Outer half of the left thigh of a striding toy robot, 100,000 a year. Datum: the hip axis at the seam with the inner half; x outward, y rearward, z up.

- Hip: a 5 mm steel shaft, ending at x 19. A push-on washer 11.5 mm across holds the leg on at x 16.4. A cap hides it: rim 20.4 mm, recess 16.7 mm wide and 1.8 deep, axis tilted 5° upward.
- A link hangs behind the hip. Its sleeve ends at x 5 and sweeps ±10° at radius 15. Its bar, 8 wide and 7 deep, leaves through the thigh's bottom. The link must not drift outward.
- Knee: 3 mm pin at z -62. The shin's ear faces inward at x 20.2, with a curved slot 4.8 mm wide and 1.9 deep at radius 8.3, from 37° to 70° above rearward, for a stop. The shin bends back 0 to 8°.
- Two motor wires pass down into the shin.
- Inner half: two 2.3 x 8 mm thread-forming screws come through it at y 2, z -28 and -50, with their heads bearing at x -2.8. Round each, a socket 5 mm wide and 1 mm deep in its seam takes the nose of a boss.
- Loads at the ankle, 129 mm below the hip: 20 N forward or sideways.

The thigh turns on steel at both ends, and every pivot runs along x. I therefore split it on the leg's middle plane and draw this half outward in ABS, with the bores cored.

The hip hub runs from x 9.5 to the washer's seat at 16.3, and has a funnel at its inner mouth that finds the shaft as the leg is slid on. The washer sits in a 12 mm pocket, inside the spigot that centres the cap. The pocket widens outward by 0.6° a side from 12 mm at the washer's seat, so that its core draws freely. Narrowing by as much would leave its mouth about 0.05 mm tighter than its floor, and it would grip the core.

A curved rib faces the link's sleeve at 5.3 mm. It leaves 0.3 mm and stops the link from drifting.

At the knee, a 6 mm boss reaches x 20.1, just short of the shin's ear. Beside it a curved lug, 4.4 mm wide, stands 1.7 mm into the ear's slot. A forward push loads it with 20 x 67 / 8.3 = 161 N, about 22 MPa on its end: high for ABS, but bearable. A hollow tongue carries the wires past the knee pin.

The two screw bosses open inward, so no screw shows on this side.

The part in build123d (millimetres):

```python
"""Left thigh outer."""

import cmath
import math
from functools import cache
from build123d import *

BACK = (0, 1, 0)
OUTER = (1, 0, 0)
WALL = 2.0
RIB = 1.6
FINE = 1.2
DRAFT, CORE_DRAFT, LEAD_IN = 1.0, 0.6, 0.3
PLAY = 0.1
RUN = 0.2
PILOT_D, CLEAR_D, BOSS_D, TUBE_D, WELL_D = 1.9, 2.5, 5.0, 7.6, 4.8
NOSE, WELL_FLOOR = 1.0, 2.8  # a boss enters its tube by NOSE; the screw's head bears WELL_FLOOR from where they meet
KNEE_Z = 97
HIP_Z = 159
LEG_X, LINK_Y, ROCKER_Z, ROCKER_ARM = 40, 15, 15, 29
STRIDE = 10
THIGH = [[(-65.5, -18.6, 18.6, -18.5, 23, 4.4), (-64.3, -19.7, 19.7, -19.7, 26.5, 4.4)],
         [(-64.3, -19.7, 19.7, -19.7, 26.5, 4.4), (-39, -19.9, 18.5, -20.6, 24.9, 3.9), (-21.5, -20, 17.1, -21.7, 23.8, 3.4)],
         [(-21.5, -20, 17.1, -21.7, 23.8, 3.4), (-16, -15.8, 16.7, -22.1, 23.5, 3.2)],
         [(-16, -15.8, 16.7, -22.1, 23.5, 3.2), (0, -15.7, 15.5, -22.7, 22.7, 3), (10, -15.5, 14, -20.5, 20.5, 2.7), (14, -14.7, 12.6, -18, 18, 2.5),
          (18, -12.8, 10.4, -14.2, 14.2, 2.4), (21, -9.6, 7.2, -9.3, 9.3, 2.3), (22.4, -5.6, 4, -4.8, 4.8, 2.1), (22.9, -1.6, 1.6, -1.6, 1.6, 2)]]
CAP_R = 10.2
SEAT_R = 8.3
SEAT_H = 0.9
WIRE_WAY = (-10.5, 2)
WIRE_WAY_D = 8.4
PIN_D = 3
HIP_D = 5
HIP_HUB = 9.5
RETAINER_D = 11.5
ROCKER_BALL = 6
LINK_BAR = (8, 7)
LINK_WAY = (10, 23.8)
SLEEVE_D, SLEEVE, FUNNEL = 8.4, (13, 5), 1.4  # the link's upper eye, and how far it reaches inward and outward
HIP_SEAT, HIP_TILT, HIP_WASHER_X = 17.9, 5, 16.3
THIGH_SCREWS = [(2, -28, 0), (2, -50, 0)]
KNEE_X = 20.2
TONGUE_X = 8
KNEE_STOP, KNEE_STOP_H = (8.3, 45, 70, 4.4), 1.7  # radius, two angles, width


def slope(degrees):
    return math.tan(math.radians(degrees))


def polar(r, degrees, about=(0, 0)):
    return about[0] + r * math.cos(math.radians(degrees)), about[1] + r * math.sin(math.radians(degrees))


def spot(side, u, v, h=0):
    """The point at u, v across the direction side, and h along it."""
    x, y, z = side
    return Vector(h * x, u, v) if x else Vector(u, h * y, v) if y else Vector(u, v, h * z)


def oblong(u, v, wide, high, r=0):
    return [(u + a * wide / 2, v + b * high / 2, r) for a, b in ((-1, -1), (1, -1), (1, 1), (-1, 1))]


def outline(corners, place, inset=0):
    """Edges through corners (u, v) or (u, v, radius), moved inward by inset; place(u, v) sets them in space."""
    points = [complex(*c[:2]) for c in corners]
    ways = [(b - a) / abs(b - a) for a, b in zip(points, points[1:] + points[:1])]
    turns = [cmath.phase(way / ways[k - 1]) for k, way in enumerate(ways)]
    sense = math.copysign(1, sum(turns))
    inward = [1j * way * cmath.rect(1, -turn / 2) for way, turn in zip(ways, turns)]
    points = [p + sense * n * inset / math.cos(turn / 2) for p, n, turn in zip(points, inward, turns)]
    reaches = [max(c[2] - inset * math.copysign(1, sense * turn), 0.2) * abs(math.tan(turn / 2)) if any(c[2:]) else 0 for c, turn in zip(corners, turns)]
    room = [0.97 * abs(p - points[k - 1]) / max(reaches[k] + reaches[k - 1], 1e-9) for k, p in enumerate(points)]  # two radii share an edge
    bends = []
    for k, p in enumerate(points):
        reach = reaches[k] * min(1, room[k], room[(k + 1) % len(points)])
        bends.append([place(q.real, q.imag) for q in (p - ways[k - 1] * reach, p + inward[k] * reach * math.tan(turns[k] / 4), p + ways[k] * reach)])
    edges = []
    for reach, bend, following in zip(reaches, bends, bends[1:] + bends[:1]):
        if reach:
            edges.append(Edge.make_three_point_arc(*bend))
        edges.append(Edge.make_line(bend[2], following[0]))
    return edges


def pad(side, corners, start, end, inset=0, edge=0, draft=DRAFT):
    """The outline drawn along side from start to end, narrowing by its draft, with a bevel of edge at the end."""
    bevel = end - math.copysign(edge, end - start)
    taper = abs(bevel - start) * slope(draft)
    levels = [(start, 0), (bevel, taper)] + [(end, taper + edge)] * bool(edge)
    rims = [outline(corners, lambda u, v: spot(side, u, v, h), inset + more) for h, more in levels]
    walls = [Face(Wire.make_polygon([a @ 0, a @ 1, b @ 1, b @ 0])) if a.geom_type == GeomType.LINE else Face.make_surface_from_curves(a, b)
             for low, high in zip(rims, rims[1:]) for a, b in zip(low, high)]
    return Solid(Shell([Face(Wire(rims[0])), *walls, Face(Wire(rims[-1]))]))


def turned(side, at, profile, inset=0):
    """The profile (radius, height) revolved about the axis along side through at."""
    section = Face(Wire(outline(profile, lambda r, h: spot(side, at[0] + r, at[1], h), inset)))
    return Solid.revolve(section, 360, Axis(spot(side, *at), side))


def rod(side, at, start, end, d, draft=CORE_DRAFT):
    """A round of diameter d at start, narrowing by its draft toward end; a negative draft widens it."""
    return turned(side, at, [(0, start), (d / 2, start), (d / 2 - abs(end - start) * slope(draft), end), (0, end)])


def bore(side, at, floor, mouth, d):
    """A cored hole of diameter d at its floor, opening by its draft toward the lead-in at its mouth."""
    lead, r = math.copysign(LEAD_IN, mouth - floor), d / 2 + abs(mouth - floor) * slope(CORE_DRAFT)
    return turned(side, at, [(0, floor), (d / 2, floor), (r, mouth - lead), (r + 1.5 * LEAD_IN, mouth + lead / 2), (0, mouth + lead / 2)])


def funnel(side, at, throat, mouth, d):
    """A long lead-in to a hole of diameter d, which opens from throat to mouth."""
    beyond = mouth + (mouth - throat) / 2
    return turned(side, at, [(0, throat), (d / 2 - PLAY, throat), (d / 2 - PLAY + abs(beyond - throat) * slope(38), beyond), (0, beyond)])


def peg(side, at, root, tip, d):
    """A short parallel pin with a lead-in at its tip."""
    lead = math.copysign(LEAD_IN, tip - root)
    return turned(side, at, [(0, root), (d / 2, root), (d / 2, tip - lead), (d / 2 - LEAD_IN, tip), (0, tip)])


def arc_slot(side, r, first, last, d, start, end):
    """The room that a pin of diameter d sweeps at radius r from one angle to another, widening toward end."""
    def rim(h, half):
        at = lambda radius, angle: spot(side, *polar(radius, angle), h)
        cap = lambda angle, way: spot(side, *polar(half, angle + way, polar(r, angle)), h)
        mean = (first + last) / 2
        return Wire([Edge.make_three_point_arc(*points) for points in (
            (at(r + half, first), at(r + half, mean), at(r + half, last)), (at(r + half, last), cap(last, 90), at(r - half, last)),
            (at(r - half, last), at(r - half, mean), at(r - half, first)), (at(r - half, first), cap(first, -90), at(r + half, first)))])
    return Solid.make_loft([rim(start, d / 2), rim(end, d / 2 + abs(end - start) * slope(CORE_DRAFT))], ruled=True)


def stop_slot(side, r, first, last, d, start, end):
    """The slot for a stop of width d: free at its flanks, and meeting the stop at its ends."""
    early = math.degrees((RUN - 0.03) / r)
    return arc_slot(side, r, first + early, last - early, d + 2 * RUN, start, end)


def blend(run, count):
    """Rows at even steps on curves that pass through the given rows and never overshoot them."""
    steps = [math.hypot(b[0] - a[0], max(abs(v - u) for u, v in zip(a[1:5], b[1:5]))) for a, b in zip(run, run[1:])]
    rates = [[(v - u) / h for u, v in zip(a, b)] for a, b, h in zip(run, run[1:], steps)]
    slopes = [rates[0], *([2 * p * q / (p + q) if p * q > 0 else 0 for p, q in zip(a, b)] for a, b in zip(rates, rates[1:])), rates[-1]]
    rows = []
    for i in range(count):
        s, k = i * sum(steps) / (count - 1), 0
        while k < len(steps) - 1 and s > steps[k]:
            s, k = s - steps[k], k + 1
        t, h = s / steps[k], steps[k]
        rows.append([(1 + 2 * t) * (1 - t) ** 2 * a + t * (1 - t) ** 2 * h * p + t * t * (3 - 2 * t) * b + t * t * (t - 1) * h * q
                     for a, b, p, q in zip(run[k], run[k + 1], slopes[k], slopes[k + 1])])
    return rows


def sections(skin, inset):
    """The rows of each run, ready to loft, moved inward by inset square to the skin."""
    runs = [blend(run, 2 if len(run) == 2 else 2 * len(run)) for run in skin]
    low, high = skin[0][0][0], skin[-1][-1][0]
    fine = [blend(run, 20 * len(run)) for run in skin]

    def size(z, i, way):
        pairs = [(complex(a[0], way * a[i]), complex(b[0], way * b[i])) for run in fine for a, b in zip(run, run[1:])]
        line = [p - 1j * inset * (b - a) / abs(b - a) for a, b in pairs for p in (a, b)]
        line = [line[0] - 9, *line, line[-1] + 9]
        found = [a.imag + (b - a).imag * (z - a.real) / (b - a).real for a, b in zip(line, line[1:]) if a.real <= z < b.real]
        return way * (min if inset > 0 else max)(found)

    def moved(row):
        z = low + inset + (row[0] - low) * (high - low - 2 * inset) / (high - low)
        return [z, size(z, 1, -1), size(z, 2, 1), size(z, 3, -1), size(z, 4, 1), row[5]]
    return [[moved(row) if inset else row for row in run] for run in runs]


def contours(skin, side, inset=0, slant=0, draft=1.5 * DRAFT):
    """Run by run, the curves of a skin on that side of its seam, drafted toward that side; slant tilts its top along the seam."""
    runs = sections(skin, inset)
    low, high = runs[0][0][0], runs[-1][-1][0]

    def curve(z, x0, x1, y0, y1, n):
        (u0, u1), depth = ((y0, y1), x1 if side == OUTER else -x0) if side[0] else ((x0, x1), y1 if side == BACK else -y0)
        up, lean, step = (z - low) / (high - low), depth * slope(draft), math.pi / 16

        def at(across, out):
            u = (u0 + u1) / 2 + across * ((u1 - u0) / 2 - lean * out)
            return spot(side, u, z + up * u * slope(slant) - (2 * up - 1) * depth * out * slope(draft * 0.5), depth * out)
        rays = [(math.cos(k * step), math.sin(k * step) * (k < 16)) for k in range(17)]
        points = [at(*(t / (abs(c) ** n + s ** n) ** (1 / n) for t in (c, s))) for c, s in rays]
        return Edge.make_spline(points, [at(1, step) - at(1, 0), at(-1, 0) - at(-1, step)], parameters=list(range(17)), scale=False)
    return [[curve(*row) for row in run] for run in runs]


def chord(curve):
    return Edge.make_line(curve @ 0, curve @ 1)


def half(skin, side, inset=0, **form):
    """The solid on one side of a skin's seam."""
    curves = contours(skin, side, inset, **form)
    faces = [Shell.make_loft([Wire(c) for c in run], ruled=len(run) == 2).face() for run in curves]
    ends = [curves[0][0], curves[-1][-1]]
    seam = [e for face in faces for e in face.edges() if abs((e @ 0.5).dot(Vector(side))) < 1e-4]
    return Solid(Shell([*faces, *(Face(Wire([c, chord(c)])) for c in ends), Face(Wire(seam + [chord(c) for c in ends]))]))


def common(shape, *windows):
    """What lies of shape within any of the windows."""
    return [solid for window in windows for solid in (shape & window).solids()]


def cut(*tools):
    add(tools, mode=Mode.SUBTRACT)


def depth_at(room, side, at):
    """How far the room reaches along side."""
    return max(p.dot(Vector(side)) for p, _ in room.find_intersection_points(Axis(spot(side, at[0] + 0.1, at[1] + 0.1), side)))


def hollow(side, room, ribs=(), bosses=(), wells=()):
    """Cores a half shell out to room, leaving its ribs. bosses: pilot holes for screws; wells: their seats in the other half."""
    tubes = [rod(side, at, -reach - 1, 50, TUBE_D - RUN, -DRAFT) for *at, reach in wells]
    columns = [*tubes, *(rod(side, at, -1, 50, BOSS_D, -CORE_DRAFT) for *at, _ in bosses)]
    cut(room.cut(*columns, *ribs) if columns or ribs else room)
    for *at, reach in bosses:
        if reach:
            cut(rod(side, at, reach, -1, TUBE_D + 2 * RUN, -CORE_DRAFT))
        add(peg(side, at, reach + 0.5, reach - NOSE, BOSS_D - 2 * PLAY))
        cut(pilot(side, at, reach - NOSE, depth_at(room, side, at) - 1))
    well = [(0, -1), (BOSS_D / 2, -1), (BOSS_D / 2, NOSE), (CLEAR_D / 2, NOSE), (CLEAR_D / 2, WELL_FLOOR), (WELL_D / 2, WELL_FLOOR),
            (WELL_D / 2 + 50 * slope(CORE_DRAFT), 50), (0, 50)]
    for tube, (*at, reach) in zip(tubes, wells):
        if reach:
            add(common(tube, rod(side, at, 0.5, -reach, 2 * TUBE_D, 0)))
        cut(turned(side, at, [(r, h - reach) for r, h in well]))


def pilot(side, at, mouth, floor):
    """A screw's pilot hole with its lead-in, no deeper than a core pin can stand."""
    deep = min(abs(floor - mouth), 9 * PILOT_D)
    return bore(side, at, mouth + math.copysign(deep, floor - mouth), mouth, PILOT_D - 2 * deep * slope(CORE_DRAFT))


def cap_boss(foot, r, base, top, spigot=True):
    """A round boss along +x that rises from x = base to a cap's seat, with the spigot that centres the cap."""
    crown = [(r, top - 0.1), (SEAT_R, top), (SEAT_R - 0.2, top + SEAT_H - 0.2), (0, top + SEAT_H)] if spigot else [(r + 0.2, top - 0.4), (0, top)]
    return turned(OUTER, (0, 0), [(0, base), (foot, base), (r + 0.6, top - 1), *crown])


THIGH_L = HIP_Z - KNEE_Z
HIP_CAP = Rot(0, -HIP_TILT, 0)
LINK_WINDOW = (sum(LINK_WAY) / 2, LINK_WAY[1] - LINK_WAY[0], LINK_BAR[0] / 2 + 1)  # its middle, length and half width


@cache
def thigh_shell(side):
    knee, hub_face, flank, (link_y, link_long, link_wide) = (0, -THIGH_L), 9.5, 15.7, LINK_WINDOW
    tongue = [(-16, 5 - THIGH_L), (-15.3, -9.5 - THIGH_L, 5), (7.5, -9.5 - THIGH_L, 3), (7.5, 5 - THIGH_L)]
    with BuildPart() as shell:
        add([half(THIGH, side), pad(side, tongue, 0, TONGUE_X), turned(side, knee, [(0, 17), (3.05, 17), (3, KNEE_X - PLAY), (0, KNEE_X - PLAY)])])
        room = half(THIGH, side, WALL).fuse(pad(side, tongue, 0, TONGUE_X - RIB, RIB))
        ribs = [rod(side, knee, 13, 22, 6.2, -CORE_DRAFT), rod(side, (0, 0), hub_face, 22, HIP_HUB, -CORE_DRAFT)]
        if side == OUTER:
            add([HIP_CAP * cap_boss(CAP_R + 4.3, CAP_R + 0.6, HIP_SEAT - 6, HIP_SEAT), Pos(0, *knee) * arc_slot(side, *KNEE_STOP, KNEE_X + KNEE_STOP_H, 18)])
            room = room.fuse(HIP_CAP * rod(side, (0, 0), 9, HIP_SEAT - WALL, 2 * CAP_R + 3, 14))
            ribs += [rod(side, (0, 0), HIP_WASHER_X - WALL, 22, RETAINER_D + 3.3, -CORE_DRAFT),
                     arc_slot(side, LINK_Y, -2 * STRIDE, 2 * STRIDE, RIB, SLEEVE[1] + 0.3, 22)]
            hollow(side, room, ribs, bosses=THIGH_SCREWS)
            cut(rod(side, (0, 0), HIP_WASHER_X, 22, RETAINER_D + 0.5, -CORE_DRAFT), funnel(side, (0, 0), hub_face + FUNNEL, hub_face, HIP_D + RUN))
        else:
            pocket, floor = (ROCKER_BALL + PLAY, ROCKER_BALL), LEG_X - ROCKER_ARM - ROCKER_BALL / 2 - 0.5
            ribs += [arc_slot(side, LINK_Y, -STRIDE, STRIDE, SLEEVE_D + 2 * RUN + 2 * FINE, LINK_BAR[0] / 2 + 0.4, 22),
                     pad(side, oblong(0, ROCKER_Z, pocket[0] + 2 * WALL, pocket[1] + 2 * RIB, 2), floor, 22, draft=-CORE_DRAFT)]
            hollow(side, room, ribs, wells=THIGH_SCREWS)
            cut(stop_slot(side, LINK_Y, -STRIDE, STRIDE, SLEEVE_D - PLAY, LINK_BAR[0] / 2, 22), rod(side, WIRE_WAY, 9, 22, WIRE_WAY_D, 0),
                pad(side, oblong(0, ROCKER_Z, *pocket, 0.5), floor - 0.5, 22, draft=-CORE_DRAFT),
                pad(side, oblong(0, ROCKER_Z, pocket[0] - RUN, pocket[1] - 1.2, 0.5), floor + 5, 17, draft=-30),
                funnel(side, (0, 0), flank - FUNNEL, flank, HIP_D + RUN))
        cut(bore(side, (0, 0), 18, 8, HIP_D + RUN), rod(side, knee, 21, 12, PIN_D + RUN, -CORE_DRAFT),
            pad(side, oblong(0, -THIGH_L, 4.4, 4), -1, 14, draft=CORE_DRAFT),
            pad(side, oblong(link_y, -THIGH_L - 3, link_long, 7), -1, link_wide),  # the link passes here
            pad(side, oblong(-7.5, -THIGH_L - 9, 6, 5), -1, 3))  # and the motor's wires here
    return shell.part


result = thigh_shell(OUTER)
```
